- Holds a cable conduit beside a robot's turret, lower than the only place where a support can be bolted on.
- Datum: the first of two M6 threads, level with each other and 48 mm apart, in a faced round pad on an upright iron wall.
- The conduit's clamp is bought. Its foot is 36 × 92 mm, with two M6 screws 76 mm apart, one above the other. Its middle belongs 97 mm straight below the datum, facing away from the wall.
- The clamp's screws reach 6 mm below its foot.
- The conduit runs level, 38 mm in front of the clamp's foot. Allow 200 N from it in any direction.
- Indoors, some dust and damp. 100 a year.

The clamp has to hang 97 mm below its fixing, and everything lies in one plane, so a flat L of 6 mm S235 does it without a bend. It is laser cut, tapped and zinc plated.

The foot is 77 × 24 mm and takes two M6 screws. With 48 mm between them they stop the post from turning: 200 N along the conduit makes 19 N m, or 400 N on each screw.

The leg is 30 mm wide. A 200 N pull away from the wall bends it most just below the foot, 85 mm above the clamp's middle: 17 N m on 180 mm³, or 94 MPa, under half of the yield. The clamp's screws go into threads in the leg, as 6 mm gives M6 six turns. That avoids nuts behind the plate.

CAD program (build123d, mm):

```python
"""Conduit post, drawn lying on its back: the datum thread is at the origin, on the pad's face, and the second thread on +x. +y is up, and +z points away from the wall."""

from math import acos, atan2, copysign, cos, degrees, hypot, pi, radians, sin, tan
from typing import NamedTuple
from build123d import *

STOCK = 4  # on cast faces that are machined
LEAD_IN = 0.8
PITCH = {3: 0.5, 4: 0.7, 5: 0.8, 6: 1, 8: 1.25, 10: 1.5, 12: 1.75, 16: 2, 20: 2.5}
TAP_DRILL = {3: 2.5, 4: 3.3, 5: 4.2, 6: 5, 8: 6.8, 10: 8.5, 12: 10.2, 16: 14, 20: 17.5}
CLEARANCE = {3: 3.4, 4: 4.5, 5: 5.5, 6: 6.6, 8: 9, 10: 11, 12: 13.5, 16: 17.5, 20: 22}
SPOT_FACE = {4: 8, 5: 10, 6: 11, 8: 15, 10: 18, 12: 22, 16: 28, 20: 33}


def up(x, y, z):
    return Plane((x, y, z), (1, 0, 0), (0, 0, 1))


def polar(length, angle, start=(0, 0)):
    return start[0] + length * cos(radians(angle)), start[1] + length * sin(radians(angle))


def grid(w, h):
    return tuple((x, y) for x in sorted({-w / 2, w / 2}) for y in sorted({-h / 2, h / 2}))


CENTRE = ((0, 0),)


class Bore(NamedTuple):
    """A round cut from `stock` above a face to `depth` under it. With no depth it only faces."""
    at: Plane
    d: float
    depth: float = 0
    cored: float = 0  # what is open before the cut
    stock: float = STOCK
    fit: bool = False  # H7, with a lead-in
    spigot: float = 0  # what is left standing in the middle
    points: tuple = CENTRE
    lead_in: float = LEAD_IN


class Flat(NamedTuple):
    """A milled rectangle."""
    at: Plane
    w: float
    h: float
    stock: float = STOCK
    corner: float = 12


class Holes(NamedTuple):
    at: Plane
    points: tuple
    d: float
    depth: float
    thread: float = 0  # tapped so deep; d is then the thread's size
    reamed: bool = False
    fine: float = 0  # the pitch, if not coarse

    @property
    def drill(self):
        return self.d - self.fine if self.fine or not self.thread else TAP_DRILL[self.d]


class Screws(NamedTuple):
    """A set of screws whose heads bear on `at`, and whose threads begin `grip` under it."""
    at: Plane
    points: tuple
    d: int
    length: int
    grip: float
    standard: str = "ISO4762"

    @property
    def name(self):
        return f"{self.standard} M{self.d}x{self.length}"

    def on(self, plane):
        return self._replace(at=Plane(plane.location * self.at.location))

    def through(self, sunk=0):
        return Holes(self.at.offset(sunk), self.points, CLEARANCE[self.d], sunk + self.grip + STOCK + 1)

    def tapped(self, wall=0):
        """Blind, or right through a wall."""
        thread = round(max(self.length - self.grip, wall + 1) + 2 * PITCH[self.d])
        return Holes(self.at.offset(-self.grip), self.points, self.d, thread + round(3 * PITCH[self.d]), thread)

    def seats(self, sunk=STOCK):
        return Bore(self.at, SPOT_FACE[self.d], stock=sunk, points=self.points)

    def places(self, *frames):
        return [frame * self.at.location * Pos(*point) for frame in frames for point in self.points]


class Hub(NamedTuple):
    """In an outline, a circle that it wraps. A plain (x, y, r) is a corner, rounded by r."""
    x: float
    y: float
    r: float


HOLDER_SCREWS = Screws(up(0, 0, 10), grid(0, 76), 6, 20, 10)
POST = ((-15, -160), (15, -160), (15, -12), (62, -12), (62, 12), (-15, 12))
POST_THICK = 6
POST_SCREWS = Screws(up(24, 0, POST_THICK), grid(48, 0), 6, 20, POST_THICK)
POST_HOLDER = up(0, -97, POST_THICK)
POST_HOLDER_SCREWS = HOLDER_SCREWS._replace(length=16).on(POST_HOLDER)


def normals(circles):
    """The outward direction of each straight that joins one circle of an outline to the next."""
    return [atan2(b[1] - a[1], b[0] - a[0]) - acos((a[2] - b[2]) / hypot(b[0] - a[0], b[1] - a[1])) for a, b in zip(circles, [*circles[1:], circles[0]])]


def outline(nodes, inset=0, z=0):
    """A closed wire of arcs and tangents, anticlockwise round hubs and rounded corners."""
    ways = normals([node if isinstance(node, Hub) else (*node[:2], 0) for node in nodes])
    arcs = []
    for k, node in enumerate(nodes):
        x, y, r = node
        sweep = (ways[k] - ways[k - 1]) % (2 * pi)
        if not isinstance(node, Hub):
            sweep -= 2 * pi * (sweep > pi)
            r = copysign(r, sweep)
            x, y = polar(-r / cos(sweep / 2), degrees(ways[k - 1] + sweep / 2), (x, y))
        arcs.append([(*polar(r - inset, degrees(ways[k - 1] + sweep * part), (x, y)), z) for part in (0, 0.5, 1)])
    return Wire([edge for before, arc in zip([arcs[-1], *arcs], arcs) for edge in (Edge.make_line(before[2], arc[0]), Edge.make_three_point_arc(*arc))])


def oblong(w, h, r, x=0, y=0):
    return tuple((x + i * w / 2, y + j * h / 2, r) for i, j in ((-1, -1), (1, -1), (1, 1), (-1, 1)))


def prism(nodes, z0, z1, at=Plane.XY):
    return Solid.extrude(Face(outline(nodes, z=z0)), (0, 0, z1 - z0)).moved(at.location)


def spun(points, at=Plane.XY):
    """A body of revolution about the plane's z, through (radius, z) or (radius, z, corner radius)."""
    section = Face(Wire.make_polygon([(p[0], 0, p[1]) for p in points]))
    for r, z, corner in (p for p in points if len(p) == 3):
        section = section.fillet_2d(corner, [section.vertices().sort_by_distance((r, 0, z))[0]])
    return Solid.revolve(section, 360, Axis.Z).moved(at.location)


def drill_point(d):
    return d / 2 / tan(radians(59))


def machine(*cuts):
    """Takes bores, flats and holes out of the part that is being built."""
    for cut in cuts:
        if isinstance(cut, Flat):
            add(prism(oblong(cut.w, cut.h, cut.corner), 0, cut.stock + 1, cut.at), mode=Mode.SUBTRACT)
            continue
        r = cut.d / 2
        if isinstance(cut, Holes):
            core = cut.drill / 2
            wall = [(r, 0), (r, -cut.thread), (core, -cut.thread)] if cut.thread else [(r, 0)]
            section = [(0, 0), *wall, (core, -cut.depth), (0, -cut.depth - drill_point(2 * core))]
        else:
            top = cut.stock + 1
            wall = [(r + cut.lead_in, top), (r + cut.lead_in, 0), (r, -cut.lead_in)] if cut.fit and cut.lead_in else [(r, top)]
            section = [(cut.spigot / 2, top), *wall, (r, -cut.depth), (cut.spigot / 2, -cut.depth)]
        tool = spun(section)
        add([tool.moved(cut.at.location * Pos(*point)) for point in cut.points], mode=Mode.SUBTRACT)


def post_blank():
    with BuildSketch() as blank:
        Polygon(*POST, align=None)
        fillet(blank.vertices(), 4)
        with Locations(*((place.position.X, 0) for place in POST_SCREWS.places(Location()))):
            Circle(CLEARANCE[POST_SCREWS.d] / 2, mode=Mode.SUBTRACT)
    return blank.sketch


with BuildPart() as post:
    extrude(post_blank(), POST_THICK)
    machine(POST_HOLDER_SCREWS.tapped())

result = post.part
```
